- Job: hold a floor robot's front caster on the ground when nothing behind the drive axle supports the robot. It must add at least 0.48 N m about the axle.
- Datum: the caster's swivel axis, at seat height; x left, y rear, mm. The axle is at y 126.
- Seat: the flat roof of the caster's well, about 49 across. A 9.4 mm bearing boss with a 9 mm clip and a 5 mm stem rises through it, 13.3 high.
- Two bosses, level with the seat and with 2.15 pilot holes, at (-21, 22) and (46, -9).
- Free room: x -30 to 56, y -19 to 33, height 20 to a circuit board.
- Damp indoor air. Shock of 50 g when the parcel is dropped.
- Yearly need: 100,000.

Only mass counts here, so the cheapest dense material wins: mild steel. A plate of 80 × 50 × 15 mm fills most of the free plan. Less its holes it weighs 58.1 cm³ × 7.85 = 456 g. Its middle lies 119 mm ahead of the axle, which gives 0.456 × 9.81 × 0.119 = 0.53 N m.

50 × 15 is flat bar, so the shape needs one saw cut per piece and three drilled holes. Zinc plating keeps rust off.

The 12 mm hole passes boss, clip and stem with at least 1.3 mm all round. Two 3.2 mm holes, far apart at opposite corners, take the screws. The plate stands on the well's roof, which carries it if the parcel lands on its base. Upside down, 50 g pulls with 224 N, 112 N on each screw, and that needs a drop test. At 15 mm thick it leaves 5 mm under the board for the screw heads.

The model, in build123d:

```python
"""Counterweight. Lies over the caster, whose stem stands in the large hole. The origin is at seat height, 127 behind the caster's swivel axis."""

from build123d import *

WEIGHT, WEIGHT_T, WEIGHT_HOLES, WEIGHT_SCREWS = (-26, 54, -145, -95), 15, (12, 3.2), [(-21, -105), (46, -136)]  # keeps the caster down when nothing behind the axle supports the robot
CASTER_AT = (0, -127)


def disc(d, *spots):
    with BuildSketch() as sketch:
        with Locations(*(spots or [(0, 0)])):
            Circle(d / 2)
    return sketch.sketch


def tab(width, depth, *spots, r=0):
    """Rectangles about their centres; a spot is a point or a location."""
    with BuildSketch() as sketch:
        with Locations(*(spots or [(0, 0)])):
            if r:
                RectangleRounded(width, depth, r)
            else:
                Rectangle(width, depth)
    return sketch.sketch


def oblong(x0, x1, y0, y1, r=0, grow=0):
    return tab(abs(x1 - x0) + 2 * grow, abs(y1 - y0) + 2 * grow, ((x0 + x1) / 2, (y0 + y1) / 2), r=r)


with BuildPart() as weight:
    extrude(oblong(*WEIGHT) - disc(WEIGHT_HOLES[0], CASTER_AT) - disc(WEIGHT_HOLES[1], *WEIGHT_SCREWS), amount=WEIGHT_T)

result = weight.part
```
